We need the lower half of a clamp that holds a hub motor's fixed axle to a suspension arm.

The axle is 20 mm in diameter with two flats 16 mm apart, facing up and down, over the arm's full 30 mm width. The arm bears on the upper flat. Its clamp face lies 0.5 mm above the axle's centre and has M6 threads, 12 mm deep, at ±8 mm along the axle and ±17.5 mm across it.

The motor's peak torque of 40 N m must go through the flats without working loose. The wheel's load, up to 500 N upward, acts 45 mm outboard of the arm's middle. Nothing may hang more than 35 mm below the axle's centre, and tools reach it only from below. It sits in an open wheel well, so expect dirt and damp. We build 1000 a year.

The torque has to be held by clamping, so the cap must not touch the arm. Its seat is 7.5 mm deep and 20.2 mm wide; on the 16 mm flats that leaves a 1 mm gap between the faces.

Four M6 screws at about 7 kN each press with 28 kN. A torque of 40 N m shifts that force by 40/28 = 1.4 mm on a flat 12 mm wide, and the joint stays closed up to 2 mm.

The same force bends the cap between its screws. Under the axle 14.5 mm of metal remains: 14 kN x 14.5 mm over a section modulus of 30 x 14.5²/6 gives about 193 MPa, against a yield of some 275 MPa for 6061-T6. That sets the height of 22 mm.

Counterbores 7 mm deep hide the screw heads from below. The block is 30 x 50 mm, milled from flat bar in two set-ups and anodised against the damp.

The model, in CadQuery:

```python
"""Axle cap. Its upper face lies on z = 0, 0.5 mm below the axle's centre; x runs along the axle."""

import cadquery as cq

CLEAR = {2: 2.4, 3: 3.4, 4: 4.5, 5: 5.5, 6: 6.6, 8: 9}  # clearance holes by thread
AXLE_D = 20
AXLE_FLATS = 16
ARM_W = 30
CLAMP_L = 50
CLAMP_H = 22
CLAMP_GAP = 1
CLAMP_SCREWS = (16, 35)
CLAMP_SINK = (11, 7)
LEAD_IN = 0.5


def seat_edges(body, middle):
    """The two edges of the axle's seat among those of a clamp face."""
    return body.faces(">Z").edges("|X").filter(lambda e: abs(e.Center().y - middle) < AXLE_D)


cap = (
    cq.Workplane("XY")
    .rect(ARM_W, CLAMP_L)
    .extrude(-CLAMP_H)
    .edges("|Z")
    .fillet(3)
    .faces(">Z")
    .workplane(origin=(0, 0, 0))
    .rect(ARM_W, AXLE_D + 0.2)
    .cutBlind(-(AXLE_FLATS - CLAMP_GAP) / 2)
)
cap = seat_edges(cap, 0).chamfer(LEAD_IN)
cap = (
    cap.faces("<Z")
    .workplane(origin=(0, 0, -CLAMP_H))
    .rarray(*CLAMP_SCREWS, 2, 2)
    .cboreHole(CLEAR[6], *CLAMP_SINK)
)

result = cap
```
